This is the turning outer half of a hub motor in a robot's drive wheel. Positions run along the axle, plus outward.

- Solid tyre, bore 140 mm, from −22.5 to +20; bonded on.
- Magnet ring, 123.94 mm outside, from −9 to +13; bonded in. The fixed stator inside it leaves an air gap of 0.5 mm, and its coils reach +15.
- Outer bearing 6003 (35 × 10 mm), from +16.5 to +26.5, where the fixed axle ends. Its outer ring turns with this part.
- Inner cover, seated at −22.5, with a spigot of 123.96 × 4.5 mm and six M4 screws on a 132 mm circle. An O-ring on the spigot seals against this part's bore, from −21.7 to −19.6.
- 300 N wheel load, 15 N·m peak torque.
- Nothing may stand out past +35. Water must not enter from outside.
- 400 a year.

An air gap of 0.5 mm leaves little room for run-out, so magnet seat, bearing seat and tyre seat are turned in one chucking from a 6061-T6 billet. Anodising protects it.

The wall between the 124 mm bore and the 140 mm tyre seat is 8 mm thick. That is just enough for M4 threads on the 132 mm circle, with 2 mm of metal on either side. A step in the bore at +13 stops the magnet ring.

The web starts at +16.5, 1.5 mm beyond the coils, and is 7.5 mm thick. The bearing seat is 34.98 mm, a press fit, because the outer ring turns under a fixed load. Behind it the hub is closed by a 4 mm end wall at +32, so the outer side needs no seal.

A lip 3 mm high stops the tyre at +20. The bond has little to do: 15 N·m at 70 mm radius is 214 N on some 18,700 mm², about 0.01 MPa.

The model, in FreeCAD:

```python
"""Rim."""

import math
import FreeCAD as App
import Part
from FreeCAD import Vector

UP = Vector(0, 0, 1)
PITCH = {3: 0.5, 4: 0.7, 5: 0.8, 6: 1, 8: 1.25}
RIM_D, RIM_HALF, RIM_BORE, RIM_FLOOR, RIM_LIP, HUB_D, HUB_OUT = 140, 22.5, 124, 16.5, 20, 70, 32
BEARING_OD = 35
BEARING_W = 10
COVER_PCD = 132
MAGNET_FROM = -9
MAGNET_W = 22


def circle_of(pcd, count, start=0):
    return [(pcd / 2 * cos(start + 360 * k / count), pcd / 2 * sin(start + 360 * k / count)) for k in range(count)]


def level(points, z):
    return [Vector(x, y, z) for x, y in points]


def sin(degrees):
    return math.sin(math.radians(degrees))


def cos(degrees):
    return math.cos(math.radians(degrees))


def drill(shape, places, d, depth):
    return shape.cut([Part.makeCylinder(d / 2, depth, place, UP) for place in places])


def tap(shape, places, d, depth):
    """Blind threads, with the core hole three pitches deeper."""
    shape = drill(shape, places, d, depth)
    return drill(shape, places, round(d - PITCH[d], 1), depth + 3 * PITCH[d])


def half_section(points):
    """Radii and heights of a round piece, to be revolved about z."""
    corners = [Vector(x, 0, z) for x, z in points]
    return Part.Face(Part.makePolygon(corners + corners[:1]))


COVER_SCREWS = circle_of(COVER_PCD, 6, 30)


def make_rim():
    """Seat N7 for a bearing 6003."""
    r, bore, seat, shoulder = RIM_D / 2, RIM_BORE / 2, BEARING_OD / 2 - 0.01, MAGNET_FROM + MAGNET_W
    deep = RIM_FLOOR + BEARING_W
    rim = half_section([(bore + 0.5, -RIM_HALF), (r - 0.5, -RIM_HALF), (r, 0.5 - RIM_HALF), (r, RIM_LIP), (r + 3, RIM_LIP), (r + 3, RIM_LIP + 2), (r, RIM_LIP + 4),
                        (HUB_D / 2 + 4, RIM_LIP + 4), (HUB_D / 2, HUB_OUT - 2), (HUB_D / 2 - 3, HUB_OUT), (0, HUB_OUT), (0, deep + 1.5), (seat - 3, deep + 1.5),
                        (seat - 3, deep), (seat, deep), (seat, RIM_FLOOR + 0.5), (seat + 0.5, RIM_FLOOR), (bore - 3, RIM_FLOOR), (bore - 3, shoulder), (bore, shoulder),
                        (bore, 0.5 - RIM_HALF)]).revolve(Vector(0, 0, 0), UP, 360)
    return tap(rim, level(COVER_SCREWS, -RIM_HALF), 4, 10)


result = make_rim()
Part.show(result)
```
